This flat frame member joins the four rotors of a small indoor drone to its body and electronics. 300 are needed a year. Datum: plate centre, x forward, y left.

- Motors at (±100, ±51), alternately above and below: four M3 on a 16 mm circle, the first 75° from the x-axis at front left, mirrored elsewhere. Each lifts up to 12 N.
- Blade-guard posts, M3: (±97.5, ±21.5) and (±54.4, ±5.3).
- Deck standoffs, M3: (±26, ±71) and (±32, ±16).
- Circuit boards: M3 on a 30.5 mm square about (0, -25).
- Video transmitter: M2 on a 20 mm square about (0, 39).
- Speaker housing: M3 at (±24.5, 39). Lamp bracket, fitted after the boards: M3 at (18, -50) and (18, -58). A board partly covers the back of the first, 3.4 mm away.
- Leads cross between the decks near the centre, and run out to each motor. A cable tie at y = -64 holds the battery leads down, and passes the plate at x = -13 and x = 10.
- It lies in the wash of 127 mm propellers, so it should block little air.
- Motor screws are 10 mm long and also pass a 4 mm hub into a 4 mm deep thread.

Stiffness at the motors governs, so the plate is 3 mm 7075-T6, routed from sheet. Each motor pad, 15.5 mm in radius, is held by two 10 mm arms. With 12 N at 69 mm from the root, the pair sees 828 / 30 = 28 MPa, far below yield. The 3 mm thickness leaves 3 mm of each motor screw in its 4 mm thread.

A 17 mm rail joins the two motors at each end and carries the outer guard posts. A 9 mm bridge at x = ±55 carries the inner ones. Between them the plate is cut away, which saves mass and lets the propellers' air through.

Twelve smaller windows in the body pass leads, air and the cable tie, with ribs left between them to tie the arm roots together. The speaker and lamp bracket holes are tapped, which saves loose nuts and any reaching behind the board. All inside corners are rounded for the cutter.

The part in FreeCAD (millimetres):

```python
"""Main plate."""

import math
import FreeCAD as App
import Part
from FreeCAD import Vector

rotor_x, rotor_y = 100, 51
main_t = 3
corner_x, corner_y = 26, 71
mid_x, mid_y = 32, 16  # middle standoffs of the upper deck
m3_clear = 3.2
m2_clear = 2.2
pad_r, arm_w, arm_angle = 15.5, 10, 30
arm_root, arm_knee_x, rail_x, rail_w, body_x = (31, 77), 64, 104, 17, 30
pad_y = rotor_y + pad_r
frame_edge = [(*arm_root, 12), (arm_knee_x, pad_y, 50), (rotor_x + pad_r, pad_y, pad_r), (rotor_x + pad_r, 43, 15), (rail_x, 31.5, 15)]
frame_end = [(16, 73, 3), (20, arm_root[1], 3)]
bridge_x, bridge_w = 55, 9
shaft_clear = 7
stack_y, stack_pitch = -25, 30.5  # 30.5 mm flight stack pattern
video_y, video_pitch = 39, 20  # 20 mm video unit pattern
power_d, power_pad_x = 4.2, {1: 8, -1: -11}
relief_x, relief_y = (power_pad_x[-1] - power_d / 2, power_pad_x[1] + power_d / 2), -64
wire_ways = [(0, 3, 54, 16, 4), (0, -28, 50, 15, 4), (0, -46.5, 21, 16, 4), (-19.5, -51, 11, 11, 3), (0, video_y, 12, 26, 4), (0, 61.5, 24, 9, 3),
             (21, 27.5, 8, 11, 3), (-21, 27.5, 8, 11, 3), (21, 54, 8, 18, 3), (-21, 54, 8, 18, 3), (relief_x[0] - 3, relief_y, 6, 8, 2.5), (relief_x[1] + 1.5, relief_y, 3, 6, 1.4)]
guard_post_r = 72.5
guard_post_angles = (88, 51)
motor_pcd = 16  # four M3 on the 16 mm motor pattern
cup_screw_x = 24.5
lamp_y = -54
bracket_screw_x = 18
bracket_pitch = 8


def polar(r, angle):
    return r * math.cos(math.radians(angle)), r * math.sin(math.radians(angle))


def four(x, y):
    """A place in each quarter, in the order of the rotors: front left, front right, rear right, rear left."""
    return [(x, y), (x, -y), (-x, -y), (-x, y)]


def square(pitch, y=0):
    return [(a, y + b) for a, b in four(pitch / 2, pitch / 2)]


def from_rotor(x, y):
    """Turns a place seen from a rotor into one in the front left quarter, and back."""
    return rotor_x - x, rotor_y - y


def arm_edge(x, side):
    """The y of an inner arm's outer (1) or inner (-1) edge at x."""
    return rotor_y - (rotor_x - x) * math.tan(math.radians(arm_angle)) + side * arm_w / 2 / math.cos(math.radians(arm_angle))


def rounded(corners):
    """A face through (x, y, radius) corners."""
    points = [Vector(x, y, 0) for x, y, _ in corners]
    arcs = []
    for i, (x, y, radius) in enumerate(corners):
        p = points[i]
        back = (points[i - 1] - p).normalize()
        ahead = (points[(i + 1) % len(points)] - p).normalize()
        half = back.getAngle(ahead) / 2
        reach = radius / math.tan(half)
        middle = (back + ahead).normalize() * (radius / math.sin(half) - radius)
        arcs.append((p + back * reach, p + middle, p + ahead * reach))
    edges = []
    for i, arc in enumerate(arcs):
        edges.append(Part.LineSegment(arcs[i - 1][2], arc[0]).toShape())
        edges.append(Part.Arc(*arc).toShape())
    return Part.Face(Part.Wire(edges))


def rounded_rectangle(x, y, width, height, radius):
    return rounded([(x + a, y + b, radius) for a, b in four(width / 2, height / 2)])


guard_posts = [polar(guard_post_r, a) for a in guard_post_angles]
motor_holes = [polar(motor_pcd / 2, arm_angle + 45 + 90 * k) for k in range(4)]
bracket_screws = [(bracket_screw_x, lamp_y + side * bracket_pitch / 2) for side in (-1, 1)]
cup_screws = [(side * cup_screw_x, video_y) for side in (1, -1)]
arm_slope = math.atan2(arm_root[1] - pad_y, arm_knee_x - arm_root[0])

quarter = frame_end + frame_edge
left = quarter + [(x, -y, r) for x, y, r in reversed(quarter)]
knee_x, inner_y = arm_knee_x - arm_w * math.tan(arm_slope / 2), pad_y - arm_w
window_x, rail_in = rotor_x - pad_r + 1, rail_x - rail_w
bridge_in, bridge_out = bridge_x - bridge_w / 2, bridge_x + bridge_w / 2
arm_window = [(body_x, inner_y + (knee_x - body_x) * math.tan(arm_slope), 4), (body_x, 23, 3), (41, arm_edge(41, 1), 6), (window_x, arm_edge(window_x, 1), 3), (window_x, inner_y, 2.5), (knee_x, inner_y, 60)]
rail_window = [(bridge_out, arm_edge(bridge_out, -1), 4), (bridge_out, -arm_edge(bridge_out, -1), 4), (rail_in, -arm_edge(rail_in, -1), 5), (rail_in, arm_edge(rail_in, -1), 5)]
bridge_window = [(37, arm_edge(37, -1), 3), (37, -arm_edge(37, -1), 3), (bridge_in, -arm_edge(bridge_in, -1), 2.5), (bridge_in, arm_edge(bridge_in, -1), 2.5)]

up = Vector(0, 0, main_t)
plate = rounded(left + [(-x, -y, r) for x, y, r in left]).extrude(up)

cuts = []
for window, signs in ((arm_window, four(1, 1)), (rail_window, [(1, 1), (-1, 1)]), (bridge_window, [(1, 1), (-1, 1)])):
    for sx, sy in signs:
        cuts.append(rounded([(sx * x, sy * y, r) for x, y, r in window]).extrude(up))
for way in wire_ways:
    cuts.append(rounded_rectangle(*way).extrude(up))

screws = [(corner_x, corner_y), (mid_x, mid_y), *[from_rotor(*p) for p in guard_posts + motor_holes]]
for radius, places in (
    (shaft_clear / 2, four(rotor_x, rotor_y)),
    (m3_clear / 2, [p for s in screws for p in four(*s)] + square(stack_pitch, stack_y)),
    (m2_clear / 2, square(video_pitch, video_y)),
    (1.5, bracket_screws + cup_screws),  # tapped M3
):
    for x, y in places:
        cuts.append(Part.makeCylinder(radius, main_t, Vector(x, y, 0)))

result = plate.cut(cuts)
Part.show(result)
```
